Both ends of an acrylic pressure tube, 114.3 mm outside and bored to 104 mm for a depth of 23, need the same sealed end fitting, 20 a year, for 50 m of fresh or salt water. From its outer face, a dome's rim 101 mm across or a flat cap with an 85.7 mm spigot, 3 mm long, is clamped on by six M3 screws on a 108 mm circle. Two more M3 screws on that circle, at 30° and 210° anticlockwise from one of the six as seen from outside, must be able to push the tube off. Inside the tube, a 4 mm ring of 100.6 mm is screwed to the fitting by four M3 on a 94 mm circle, at 45°, 135°, 225° and 315° from that same screw, and must still lie within the bore; heat from motor controllers comes in through that ring and has to reach the water.

Heat and salt water together point to aluminium: 6061, turned from hollow bar and anodised.

A plug of 103.7 mm goes 19 mm into the tube and leaves the ring its last 4 mm. Two grooves, 100 mm across at the floor and 3.3 wide, take 2.5 mm O-rings, squeezed by 20% in the bore. The outer face has a groove 1.6 deep for a 2 mm O-ring, inside the screw circle. The 86 mm opening takes the cap's spigot.

A 6 mm lip bears on the tube's end. At 50 m it passes on 0.5 x 10,260 mm² = 5.1 kN, about 4 MPa on the acrylic. The six clamping threads go through this lip, and so do the two jack threads, whose screws press on the tube.

The four inner threads are 7.5 mm deep and run under one seal groove with 1.5 mm of metal left.

The part in CadQuery (millimetres):

```python
"""Flange. z = 0 is the face that the dome or the cap seals on."""

from math import cos, radians, sin
import cadquery as cq

COARSE = {2: 0.4, 3: 0.5, 4: 0.7, 5: 0.8, 6: 1, 10: 1.5}  # pitches of metric threads
HOUSING_D = 114.3
LIP, PISTON, PISTON_D, FLANGE_BORE = 6, 19, 103.7, 86  # the piston leaves the tube room to shrink in the cold
CAP_CIRCLE, TRAY_CIRCLE = 108, 94
SEAL_GROOVE_D = 100
SEAL_GROOVE_W = 3.3
SEAL_GROOVE_Z = (10.5, 16.5)
FACE_GROOVE_D = 91
FACE_GROOVE_W = 2.8
FACE_GROOVE_DEPTH = 1.6
JACK_ANGLES = (30, 210)


def polar(r, angle):
    return r * cos(radians(angle)), r * sin(radians(angle))


def turned(corners):
    """A solid of revolution about z, from corners (r, z)."""
    return cq.Workplane("XZ").polyline(corners).close().revolve(360, (0, 0), (0, 1))


def bore(d, depth, point=True):
    """The room that a drill leaves, down from the origin."""
    if not point:
        return cq.Workplane("XY").circle(d / 2).extrude(-depth)
    return turned([(0, 0), (d / 2, 0), (d / 2, -depth), (0, -depth - 0.3 * d)])


TRAY_HOLES = [polar(TRAY_CIRCLE / 2, 45 + 90 * k) for k in range(4)]
TRAY_THREAD, TRAY_DRILL = 7.5, 9
JACK_HOLES = [polar(CAP_CIRCLE / 2, a) for a in JACK_ANGLES]  # as the cap has them; the flange faces the other way

end = LIP + PISTON
part = turned([(FLANGE_BORE / 2, 0), (HOUSING_D / 2, 0), (HOUSING_D / 2, LIP), (PISTON_D / 2, LIP), (PISTON_D / 2, end - 1.5),
               (PISTON_D / 2 - 0.7, end), (FLANGE_BORE / 2, end)])

for z in SEAL_GROOVE_Z:
    part = part.cut(
        cq.Workplane("XY", origin=(0, 0, z - SEAL_GROOVE_W / 2))
        .circle(HOUSING_D / 2)
        .circle(SEAL_GROOVE_D / 2)
        .extrude(SEAL_GROOVE_W)
    )

part = (
    part.copyWorkplane(cq.Workplane("XY"))
    .circle(FACE_GROOVE_D / 2 + FACE_GROOVE_W)
    .circle(FACE_GROOVE_D / 2)
    .cutBlind(FACE_GROOVE_DEPTH)
    .copyWorkplane(cq.Workplane("XY"))
    .polarArray(CAP_CIRCLE / 2, 0, 360, 6)
    .circle(3 / 2)
    .cutBlind(LIP + 1)  # tapped M3
    .copyWorkplane(cq.Workplane("XY"))
    .pushPoints([(-x, y) for x, y in JACK_HOLES])
    .circle(3 / 2)
    .cutBlind(LIP + 1)  # tapped M3
)

for x, y in TRAY_HOLES:
    part = part.cut(bore(3, TRAY_THREAD, False).translate((x, y, end)))  # tapped M3
    part = part.cut(bore(3 - COARSE[3], TRAY_DRILL).translate((x, y, end)))

result = part
```
